- This beam joins two road-wheel forks under a crawler's track, so that they share the load over stones.
- Datum: the pivot axis.
- Pivot: a fixed 16 mm pin. Two flanged polymer bushes, 18 mm outside and 10 long, belong in the beam; pin shoulder and end washer are 26.2 apart, less 1 mm for each bush flange.
- Forks: flat tops 34 mm square, 5 mm below the axis, centred 63.5 mm to each side. Each has two M5 threads, 20 apart along the beam.
- Fixed stop pins: 12 mm in diameter, 63.5 to each side and 18.6 above the axis. They must limit the swing to 5° each way.
- Load: 240 N up through each fork.
- Wet grit all round.
- 120 a year.

The swing sets the beam's top. For contact with the stops at 5° it has to be flat and 7 mm above the axis at the forks. With the fork tops 5 below, the ends are 12 mm thick. The fork screws are countersunk so that the stops meet a plain face.

Towards the middle the beam arches up to 18 mm above the axis, round a bore of 18 for the bushes. Its width of 24 leaves 0.2 mm of end play. A bush is pressed in from each side, so both mouths of the bore have a 0.5 mm chamfer as a lead-in. With one at a single mouth, the second bush would start on a sharp edge that shaves the polymer.

The weakest section is near 27 mm from the pivot, about 12.6 high: 240 x 36 / (24 x 12.6² / 6) = 14 MPa. That leaves plenty for shocks, so 6061-T6 will do, anodised against the wet.

The outline is the same right through the width. The beam is therefore milled on its side from a block, with inner corners of 5.5 radius for the cutter.

The part in FreeCAD (millimetres):

```python
"""Bogie rocker, drawn on its side: the pivot axis is z, and y points up."""

import FreeCAD as App
import Part
from FreeCAD import Vector

UP = Vector(0, 0, 1)
RIGHT = Vector(0, 1, 0)
SIDES = (-1, 1)
LEAD_IN = 0.5
CLEARANCE = {2: 2.4, 2.5: 2.9, 3: 3.4, 4: 4.5, 5: 5.5, 6: 6.6, 8: 9}
TRACK_CHAIN = dict(pitch=15.875, roller=10.16, inner=9.65, outer=17, plate=14.7)
BOGIE_HALF = 4 * TRACK_CHAIN["pitch"]
ROCKER_WIDE, ROCKER_LOW, ROCKER_TOP, ROCKER_BOSS = 24, -5, 7, 17
FORK_SIZE = 40
FORK_SCREWS = (-10, 10)


def bored(d, depth, point, way):
    """A through bore with a lead-in at both mouths."""
    down = way * -1
    hole = Part.makeCylinder(d / 2, depth, point, down)
    near = Part.makeCone(d / 2 + LEAD_IN, d / 2, LEAD_IN, point, down)
    far = Part.makeCone(d / 2 + LEAD_IN, d / 2, LEAD_IN, point + down * depth, way)
    return hole.multiFuse([near, far])


def countersunk(size, depth, point, way):
    head = 2.24 * size
    down = way * -1
    hole = Part.makeCylinder(CLEARANCE[size] / 2, depth, point, down)
    sink = Part.makeCone(head / 2, CLEARANCE[size] / 2, (head - CLEARANCE[size]) / 2, point, down)
    return hole.fuse(sink)


end, inner = BOGIE_HALF + FORK_SIZE / 2 - 1, BOGIE_HALF - FORK_SIZE / 2
boss = ROCKER_BOSS - 2
half = [(boss, 0), (inner - 16, 0), (inner - 4, ROCKER_LOW), (end, ROCKER_LOW), (end, ROCKER_TOP - 3), (end - 3, ROCKER_TOP), (inner + 2, ROCKER_TOP), (10, ROCKER_BOSS + 1)]

# The outline runs over the top, and the round boss closes it below
z = -ROCKER_WIDE / 2
points = [Vector(x, y, z) for x, y in half + [(-x, y) for x, y in half[::-1]]]
below = Part.Arc(points[-1], Vector(0, -boss, z), points[0]).toShape()
outline = Part.Wire(Part.makePolygon(points).Edges + [below])
rocker = Part.Face(outline).extrude(Vector(0, 0, ROCKER_WIDE))

# Only the edges along z have their middle at z = 0
corners = [
    e for e in rocker.Edges
    if abs(e.CenterOfMass.z) < 0.1 and abs(e.CenterOfMass.x) < inner + 3 and e.CenterOfMass.y > -1
]
rocker = rocker.makeFillet(5.5, corners)

rocker = rocker.cut(bored(18, ROCKER_WIDE, Vector(0, 0, ROCKER_WIDE / 2), UP))
for s in SIDES:
    for x in FORK_SCREWS:
        point = Vector(s * BOGIE_HALF + x, ROCKER_TOP, 0)
        rocker = rocker.cut(countersunk(5, ROCKER_TOP - ROCKER_LOW, point, RIGHT))

result = rocker.removeSplitter()
Part.show(result)
```
